Design the soft layer between a right foot and the rigid sole piece of an orthosis, worn inside a shoe.

Datum: x forward from the ankle axis, y toward the inner side, z from the sole's floor. The bed ends at x = −42 at the heel and 169 at the toes. Its inner edge lies at y = 27, 24, 23, 33, 44 and 48 for x = 0, 30, 61, 86, 112 and 152. The outer edge reaches y = −36 at x = 104 and −42 at 150.

From x = −21 to 104, the floor is flat only to y = −17.6. There a metal side curves up with an inside radius of 21 mm. Its bare edge is 14.3 mm high at x = 45 and falls evenly to zero at 104. Behind x = 45 the edge sweeps up into an upright, which stands from x = −21 to 31 and rises past the ankle. From 104 to 130 the floor drops 3.4 mm.

Force sensors 18 mm wide lie beneath, at x = −9 and 117. It carries full body weight. At most 3 mm thick; 20 a year.

The foot must not feel the metal edge along the outer side, and the sensors must still feel the foot. A thin foam does both: 2 mm, cut from sheet and curved warm.

The plan follows the bed. At the toes it stands 3 mm past the shell's edge, so that edge isn't felt either.

Along the outer side the foam curls up on the 21 mm radius. At x = 45 the metal's edge lies 71 degrees up the curve, and the foam goes to 78. At x = 101.5 it goes to 39 degrees, where the edge is at 14. From x = 42 back, beside the upright, it goes to 85 degrees, 19 mm up.

Behind x = 40 a curl of 78 degrees wouldn't cover the metal's edge: it would end 16.6 mm up, and the edge climbs on as the front of the upright. The upright's rear edge would stand hard beside the heel too. So two strips, 10 mm wide and cut in one with the rest, run on from the curl up these two edges to 60 mm above the floor. Each stands 3 mm past its edge, and its other 7 mm are glued to the metal's inner face. The front strip widens at its foot to follow the sweep of the edge. Between the strips the foam stops 25 mm up, since there is no edge to cover.

A 1 mm slit at each end of the curl frees it from the flat foam, which would otherwise pucker. Ahead of x = 104 the foam bends down the ramp, about 7 degrees, and back to level, with radii of 20 and 22 mm on its two faces.

The part in CadQuery (millimetres):

```python
"""Insole. Here z = 0 is the underside of the sole piece; its floor, from which the brief measures, lies at z = SOLE_T, 4.26 mm."""

import math
import cadquery as cq

ANKLE_Z = 85
PLATE_Y = -50


def polar(r, angle):
    return r * math.cos(math.radians(angle)), r * math.sin(math.radians(angle))


FLANGE_H = -5
STIRRUP_T = 3.42
STIRRUP_BEND_R = 21
SKIN = 0.84
STIRRUP_OUT_R, SOLE_T = STIRRUP_BEND_R + STIRRUP_T, SKIN + STIRRUP_T
SHELL_T, SOLE_RISE, SOLE_FLARE = 1.3, 14, 20  # the sides begin so many degrees round their ellipse
TOE_X, TOE_Y, TOE_R = 169, (-43, 49), (18, 22)
SOLE_PLAN = [  # a point of the rim and the point of the flat tread that it rises from; the heel fits a shoe of size 42
    ((-49, 3), (-37, 2)), ((-42, -20), (-32, -13)), ((-25, -36), (-19, -22)), ((2, -38), (3, -23)), ((30, -38), (30, -23)),
    ((62, -38), (62, -23)), ((104, -40), (104, -35)), ((150, -45), (150, -42)), ((196, -38), (194, -35)), ((214, 2), (211, 2)),
    ((196, 43), (194, 40)), ((152, 51), (152, 48)), ((112, 47), (113, 43)), ((84, 40), (88, 29)), ((60, 33), (62, 15)),
    ((30, 32), (30, 18)), ((0, 32), (0, 25)), ((-25, 32), (-20, 25)), ((-43, 23), (-33, 16))]
RAMP_X, TIP_X, TIP_T = 104, 128, 0.3  # rims, stirrup and floor run out in a ramp behind the ball, and the skin alone bends with the toes
RAMP_ANGLE = math.degrees(math.atan2(STIRRUP_T - TIP_T, TIP_X - RAMP_X))
RAMP_END_X = RAMP_X + STIRRUP_T / math.tan(math.radians(RAMP_ANGLE))
UPRIGHT_X = (-21, 31)
UPRIGHT_TOP_V = 21
UPRIGHT_Y, KINK_V, UPRIGHT_LEAN = PLATE_Y - FLANGE_H, -26, 5  # below the ankle bone the upright leans in toward the heel
INSOLE_T, INSOLE_OVER = 2, 3  # the foam stands out over the toe edge and the upright's two edges
INSOLE_CURL = [(UPRIGHT_X[0] - INSOLE_OVER, 90 - UPRIGHT_LEAN), (42, 90 - UPRIGHT_LEAN), (45, 78), (RAMP_X - 2.5, 39)]  # x and angle: its outer edge curls up past the metal side's edge, and beside the upright to the foot of the strips
STRIP_W, STRIP_TOP, STRIP_DIP, STRIP_R = 10, 60, 25, 4  # two strips cover the upright's edges; top and dip between them are heights above the floor
STRIP_ROOT_H, STRIP_ROOT_R = 16.5, 17  # the front strip follows the sweep of the metal's edge, whose radius is 20
INSOLE_BEND_R, INSOLE_SLIT = 20, 1  # a slit frees each end of the curl


def rounded(corners):
    """A polygon of (x, y, radius) corners."""
    points = [c[:2] for c in corners]
    shape = cq.Sketch().polygon(points + points[:1])
    for x, y, r in corners:
        if r:
            shape = shape.reset().vertices(cq.selectors.NearestToPointSelector((x, y, 0))).fillet(r)
    return shape.reset()


def walk(steps, distance, inward=0):
    """x, y and heading at a distance along a path of straights (length,) and left bends (radius, angle) that starts along x."""
    x = y = heading = 0
    for k, step in enumerate(steps):
        length = step[0] if len(step) == 1 else step[0] * math.radians(step[1])
        run = distance if k == len(steps) - 1 else min(distance, length)
        if len(step) == 1:
            dx, dy = polar(run, heading)
        else:
            turn = math.degrees(run / step[0])
            dx, dy = polar(2 * step[0] * math.sin(math.radians(turn / 2)), heading + turn / 2)
            heading += turn
        x, y, distance = x + dx, y + dy, distance - run
    dx, dy = polar(inward, heading + 90)
    return x + dx, y + dy, heading


def marks(steps):
    """The distances at which the steps of a path begin, and its length."""
    out = [0]
    for step in steps:
        out.append(out[-1] + (step[0] if len(step) == 1 else step[0] * math.radians(step[1])))
    return out


def band(plane, steps, thick, outside=0):
    """The section of a strip that lies inside a path."""
    at = marks(steps)
    there = list(zip(steps, at, at[1:]))
    back = [(step, b, a) for step, a, b in reversed(there)]
    section = cq.Workplane(plane).moveTo(*walk(steps, 0, outside)[:2])
    for inward, run in ((outside, there), (thick, back)):
        if run is back:
            section = section.lineTo(*walk(steps, at[-1], thick)[:2])
        for step, a, b in run:
            m, q = (walk(steps, s, inward)[:2] for s in ((a + b) / 2, b))
            section = section.lineTo(*q) if len(step) == 1 else section.threePointArc(m, q)
    return section.close()


def sole_section(z, inset=0):
    """The sole's outline at a height; its sides rise from the tread to the rim on an ellipse. With an inset, the inside of a wall so thick."""
    c, s = polar(1, SOLE_FLARE)
    f = (math.sqrt(1 - (c * (1 - max(z - inset, 0) / SOLE_RISE)) ** 2) - s) / (1 - s)
    points = [cq.Vector(*tread) + (cq.Vector(*rim) - cq.Vector(*tread)) * f for rim, tread in SOLE_PLAN]
    ahead = [(points[(i + 1) % len(points)] - points[i - 1]).normalized() for i in range(len(points))]
    points = [p + cq.Vector(-t.y, t.x, 0) * inset for p, t in zip(points, ahead)]
    return cq.Workplane("XY").spline(points, periodic=True, parameters=list(range(len(points) + 1)), makeWire=True)


LEAN_L = (ANKLE_Z + KINK_V - SKIN - STIRRUP_OUT_R) / polar(1, UPRIGHT_LEAN)[0]
STIRRUP_STEPS = [(UPRIGHT_TOP_V - KINK_V,), (STIRRUP_OUT_R, UPRIGHT_LEAN), (LEAN_L,), (STIRRUP_OUT_R, 90 - UPRIGHT_LEAN)]
TREAD_Y = UPRIGHT_Y + walk(STIRRUP_STEPS, marks(STIRRUP_STEPS)[-1])[1]


def toe_cut(x):
    """The sole is cut off behind the toes."""
    return rounded([(-60, TOE_Y[0], 0), (x, TOE_Y[0], TOE_R[0]), (x, TOE_Y[1], TOE_R[1]), (-60, TOE_Y[1], 0)])


def insole_outline(toe=TOE_X + INSOLE_OVER):
    """In plan, without its curl; a block as high as the sole's sides."""
    rear, front = INSOLE_CURL[0][0], INSOLE_CURL[-1][0]
    beside = (
        cq.Workplane("XY")
        .center((rear + front) / 2, TREAD_Y - 15)
        .rect(front - rear + 2 * INSOLE_SLIT, 30)
        .extrude(SOLE_RISE)
    )
    return (
        sole_section(SOLE_T, SHELL_T)
        .extrude(SOLE_RISE)
        .intersect(cq.Workplane("XY").placeSketch(toe_cut(toe)).extrude(SOLE_RISE))
        .cut(beside)
    )


turns = [(RAMP_X, SOLE_T, INSOLE_BEND_R, INSOLE_BEND_R + INSOLE_T), (RAMP_END_X, SKIN, INSOLE_BEND_R + INSOLE_T, INSOLE_BEND_R)]
shift, end = INSOLE_T * math.tan(math.radians(RAMP_ANGLE / 2)), TOE_X + 2 * INSOLE_OVER

# over the floor and down the ramp
profile = rounded([(-60, SOLE_T, 0), *[(x, z, under) for x, z, under, _ in turns], (end, SKIN, 0), (end, SKIN + INSOLE_T, 0),
                   *[(x + shift, z + INSOLE_T, over) for x, z, _, over in turns[::-1]], (-60, SOLE_T + INSOLE_T, 0)])
insole = cq.Workplane("XZ", origin=(0, 70, 0)).placeSketch(profile).extrude(140).intersect(insole_outline())

for (x0, a0), (x1, a1) in zip(INSOLE_CURL, INSOLE_CURL[1:]):  # curl
    sections = []
    for k in range(5):
        plane = cq.Plane((x0 + (x1 - x0) * k / 4, TREAD_Y, SOLE_T), xDir=(0, -1, 0), normal=(-1, 0, 0))
        sections.append(band(plane, [(STIRRUP_BEND_R, a0 + (a1 - a0) * k / 4)], INSOLE_T).val())
    insole = insole.union(cq.Workplane(obj=cq.Solid.makeLoft(sections)))

# strips on the upright's inner face, on from the curl
rear, front = UPRIGHT_X[0] - INSOLE_OVER, UPRIGHT_X[1] + INSOLE_OVER
root, dip, top = (SOLE_T + h for h in (STRIP_ROOT_H, STRIP_DIP, STRIP_TOP))
upright = cq.Plane((rear, UPRIGHT_Y, ANKLE_Z + UPRIGHT_TOP_V), xDir=(0, 0, -1), normal=(1, 0, 0))
strip_outline = rounded([(rear, SOLE_T, 0), (front + STRIP_ROOT_R + 3, SOLE_T, 0), (front + STRIP_ROOT_R + 3, root, 0), (front, root, STRIP_ROOT_R),
                         (front, top, STRIP_R), (front - STRIP_W, top, STRIP_R), (front - STRIP_W, dip, STRIP_R),
                         (rear + STRIP_W, dip, STRIP_R), (rear + STRIP_W, top, STRIP_R), (rear, top, STRIP_R)])
strips = (
    band(upright, STIRRUP_STEPS[:3], STIRRUP_T + INSOLE_T, STIRRUP_T)
    .extrude(front - rear + STRIP_ROOT_R)
    .intersect(cq.Workplane("XZ").placeSketch(strip_outline).extrude(70))
)

result = insole.union(strips)
```
